Each of a spraying drone's four legs meets the frame at a knee, the point where the leg's axis crosses that of a vertical M5 frame bolt, and this part joins them; 600 are needed a year, for use in wet and chemicals. Above the knee by 19 mm is the frame's flat underside, 32 × 24 mm, centred on the bolt with its long side 30° off the leg's outward direction, from which the bolt reaches 17 mm down with 5 kN of preload, and which has a 3.1 mm hole, 5 mm deep, 10 mm inboard of the bolt. The leg is an 18 mm tube, bored 15 mm, that leans 23° outward, ends 7 mm above the knee along its axis and is cross-drilled 4.5 mm at 13 mm below it, and a hard landing pushes its foot, 457 mm below and 194 mm outboard, upward with 194 N.

The landing bends the knee with 194 N × 0.194 m = 38 N·m. A socket and a flat seat at 23° to each other, joined by a rib, are a natural investment casting; A356 is heat treated, and only socket and holes are machined.

The socket is 23 mm across and bored 18.2 mm, 32 mm deep, with 0.1 mm for adhesive round the leg. It sees about 55 MPa. An M4 bolt through a 28 mm boss secures the leg as well.

The seat is a disc 35 mm across and 5 mm thick. Its rim lies 14.5 mm outboard of the bolt, so the landing asks for 2.6 kN there, less than the preload. The M5 thread has about 11 mm of solid metal.

A 3 mm hole for a spring pin stops the bracket from turning about its single bolt. Windows at the sides, where bending is least, show the leg and its adhesive.

The model, in CadQuery:

```python
"""Leg bracket. The origin is the knee; z runs up the leg's axis, which leans 23 degrees from plumb, and x outward."""

import math
import cadquery as cq

CORNER_R = 240  # from the craft's middle to a corner of the frame, whose tubes form two triangles
SIDE_R = CORNER_R / 2
CROSS_R = SIDE_R / math.cos(math.radians(30))  # from the craft's middle to the M5 frame bolt
M4_CLEAR = 4.5
CAST_BLEND = 0.6
LEAD_IN = 0.5  # chamfer at the mouth of a bore
LEG_LEAN = 23
LEG_KNEE_Z = 475  # the knee's height above the ground
LEG_TOP = 7
BRACKET_Z, BRACKET_D, BRACKET_T, BRACKET_SOCKET_D, BRACKET_END, BRACKET_BOLT_Z, BRACKET_BOSS, LEG_SEAT = 494, 32, 5, 23, -25, -13, 28, 18.2
BRACKET_WINDOW = (13, 10)
CLOCK_PIN = (3, 10)
CLOCK_R = 10
CLOCK_SUNK = 5.5
Y = cq.Vector(0, 1, 0)


def inside_edges(part):
    """Where two faces meet in a hollow corner."""
    edges = []
    for edge in part.Edges():
        middle = edge.positionAt(0.5)
        normals = [face.normalAt(middle) for face in part.Faces() if any(edge.isSame(e) for e in face.Edges())]
        if len(normals) == 2:
            a, b = normals
            if a.dot(b) < 0.97 and part.isInside(middle + (a - b).normalized() * 0.05):
                edges.append(edge)
    return edges


PLUMB = cq.Vector(math.sin(math.radians(LEG_LEAN)), 0, math.cos(math.radians(LEG_LEAN)))  # upward, as a leg sees it
LEVEL = Y.cross(PLUMB)


def on_leg(r, z):
    """A point at a radius and height of the whole craft, as a leg sees it."""
    return LEVEL * (r - CROSS_R) + PLUMB * (z - LEG_KNEE_Z)


CLOCK_AT = on_leg(CROSS_R - CLOCK_R, BRACKET_Z)
TOP = cq.Plane(origin=on_leg(CROSS_R, BRACKET_Z), xDir=-LEVEL, normal=PLUMB)  # x toward the craft's middle

socket = (
    cq.Workplane("XY", origin=(0, 0, BRACKET_END))
    .circle(BRACKET_SOCKET_D / 2)
    .extrude(60)
    .cut(cq.Workplane(TOP).workplane(offset=-1).rect(100, 100).extrude(50))
)
rib_corners = [
    on_leg(CROSS_R, BRACKET_Z - 1),
    on_leg(CROSS_R + 15, BRACKET_Z - 1),
    cq.Vector(15, 0, BRACKET_END + 2),
    cq.Vector(0, 0, BRACKET_END + 2),
]
rib = cq.Workplane("XZ", origin=(0, 2.5, 0)).polyline([(p.x, p.z) for p in rib_corners]).close().extrude(5)
boss = cq.Workplane("ZX", origin=(0, -BRACKET_BOSS / 2, BRACKET_BOLT_Z)).circle(9 / 2).extrude(BRACKET_BOSS)
flange = cq.Workplane(TOP).moveTo(3, 0).circle((BRACKET_D + 3) / 2).extrude(-BRACKET_T)

bracket = socket.union(rib).union(boss).union(flange)
bracket = bracket.newObject(inside_edges(bracket.solids().val())).fillet(CAST_BLEND)

# the leg and its adhesive are seen through it
window = (
    cq.Workplane("XZ", origin=(0, BRACKET_SOCKET_D, 0))
    .slot2D(*BRACKET_WINDOW, 90)
    .extrude(2 * BRACKET_SOCKET_D)
)
bore = cq.Workplane("XY", origin=(0, 0, BRACKET_END)).circle(LEG_SEAT / 2).extrude(LEG_TOP - BRACKET_END)
cross_bolt = cq.Workplane("ZX", origin=(0, -15, BRACKET_BOLT_Z)).circle(M4_CLEAR / 2).extrude(30)

bracket = (
    bracket.cut(window)
    .cut(bore)
    .faces("<Z")
    .edges(cq.selectors.RadiusNthSelector(0))
    .chamfer(LEAD_IN)
    .cut(cross_bolt)
    .copyWorkplane(cq.Workplane(TOP))
    .hole(5, BRACKET_Z - LEG_KNEE_Z)  # M5
    .moveTo(CLOCK_R, 0)
    .hole(CLOCK_PIN[0], CLOCK_SUNK)
)

# It ends in the drill's point.
drill_point = cq.Solid.makeCone(CLOCK_PIN[0] / 2, 0, 0.3 * CLOCK_PIN[0], CLOCK_AT - PLUMB * CLOCK_SUNK, -PLUMB)

result = bracket.cut(cq.Workplane(obj=drill_point))
```
